- Joins a servo motor to the bearing head of a vertical ball screw, in line, on a waterjet's Z axis.
- Datum: the head's top face, with heights upward along the screw.
- Below: a 35 mm bore holds the bearings' outer rings and a shim, whose top is at -4.5 mm. The rings must be nipped by 0.03 mm. Round the bore, the head has four M5 threads, 17 mm deep, in line with the motor's bolts.
- Inside: a lock nut of 25 mm diameter up to 3 mm, then a coupling of 34 mm diameter from 9 to 51 mm. Its two clamping screws, at 17 and 43 mm, are reached from one side.
- Above: the motor has a 70 x 3 mm pilot and four M5 bolts on a 90 mm circle, the nearest 45 degrees from the key's side. Its shaft is 35 mm long and must end at 30 mm.
- Loads: 2.4 N m rated and 3.1 N m peak from the motor, and 500 N upward from the screw.
- Damp, under a cover; 80 a year.

Everything here is concentric, so the part is turned. Aluminium 6061 is stiff enough for 3.1 N m and keeps weight off a moving carriage.

The shaft must end at 30 mm and is 35 long, which puts the motor's face at 65. A 70 mm recess, 4 mm deep, centres the 3 mm pilot without bottoming.

A spigot reaches 4.53 mm into the head's bore. The shim's top lies 4.5 mm down, so tightening nips the rings by the 0.03 asked. The shim absorbs the differences between bearing pairs.

The bore is 29 mm round the lock nut and then 50, which leaves 8 mm around the coupling. Two 11 mm side holes, at 17 and 43 mm, admit the key. The outside is 102 mm, enough to enclose four bolt holes that run the full length. The same long M5 screws thus hold motor and lantern, each taking about 125 N of the upward push.

The part in build123d (millimetres):

```python
"""Motor lantern. Its spigot nips the bearings' outer rings by 0.03, over a shim that is chosen for the pair."""

import math
from build123d import *

CLEAR = {3: 3.4, 4: 4.5, 5: 5.5, 6: 6.6, 8: 9, 10: 11, 12: 13.5, 16: 17.5}
LEAD_IN = 0.5
SERVOS = {"Y": (100, 190, 95, 115, 8), "X": (80, 150, 70, 90, 5), "Z": (80, 150, 70, 90, 5)}  # flange, length with the brake, pilot, bolt circle, screw
Z_HEAD, THRUST, THRUST_Z, LANTERN, COUPLING = (144, 150, 40), (15, 35, 11), 13, (102, 65, 50), (34, 42, 9)
SHIM = (25, 0.5)
BACK = (0, -1, 0)
UP = (0, 0, 1)
ADD = Mode.ADD
CUT = Mode.SUBTRACT


def sin(degrees):
    return math.sin(math.radians(degrees))


def cos(degrees):
    return math.cos(math.radians(degrees))


def at(point, z=UP, x=None):
    return Location(Plane(origin=point, x_dir=x, z_dir=z))


def ring_of(diameter, count, z=0, start=0):
    return [(diameter / 2 * cos(start + k * 360 / count), diameter / 2 * sin(start + k * 360 / count), z) for k in range(count)]


def outline(points):
    """A sketch through corners (a, b), or (a, b, radius) where they are rounded."""
    with BuildSketch() as sketch:
        Polygon(*[p[:2] for p in points], align=None)
        for radius in {p[2] for p in points if len(p) > 2}:
            corners = [Vector(p[:2]) for p in points if p[2:] == (radius,)]
            fillet([v for v in sketch.vertices() if any((Vector(v) - c).length < 1e-4 for c in corners)], radius)
    return sketch.sketch


def rod(points, along, d, length, mode=ADD):
    with Locations(*[at(p, along) for p in points]):
        Cylinder(d / 2, length, align=(Align.CENTER, Align.CENTER, Align.MIN), mode=mode)


def hole(points, along, d, depth):
    rod(points, along, d, depth, CUT)


def lathed(profile, mode=ADD):
    """Revolves (diameter, z) corners about z."""
    revolve(Plane.XZ * outline([(p[0] / 2, *p[1:]) for p in profile]), Axis.Z, mode=mode)


def servo_holes(axis, z=0):
    return ring_of(SERVOS[axis][3], 4, z, 45)


def lantern_profile():
    (d, h, bore), pilot, spigot = LANTERN, SERVOS["Z"][2], THRUST_Z + 2 * THRUST[2] + SHIM[1] - Z_HEAD[2] - 0.03
    return [(29, spigot), (THRUST[1] - 1.05, spigot), (THRUST[1] - 0.05, spigot + LEAD_IN), (THRUST[1] - 0.05, 0), (d, 0), (d, h), (pilot + 1, h), (pilot, h - LEAD_IN), (pilot, h - 4), (bore, h - 4), (bore, 5), (29, 5)]


COUPLING_SET = (COUPLING[2] + 8, COUPLING[2] + COUPLING[1] - 8)

with BuildPart() as lantern:
    lathed(lantern_profile())
    hole(servo_holes("Z"), UP, CLEAR[5], LANTERN[1])
    hole([(0, LANTERN[0] / 2, z) for z in COUPLING_SET], BACK, 11, LANTERN[0] / 2)

result = lantern.part
```
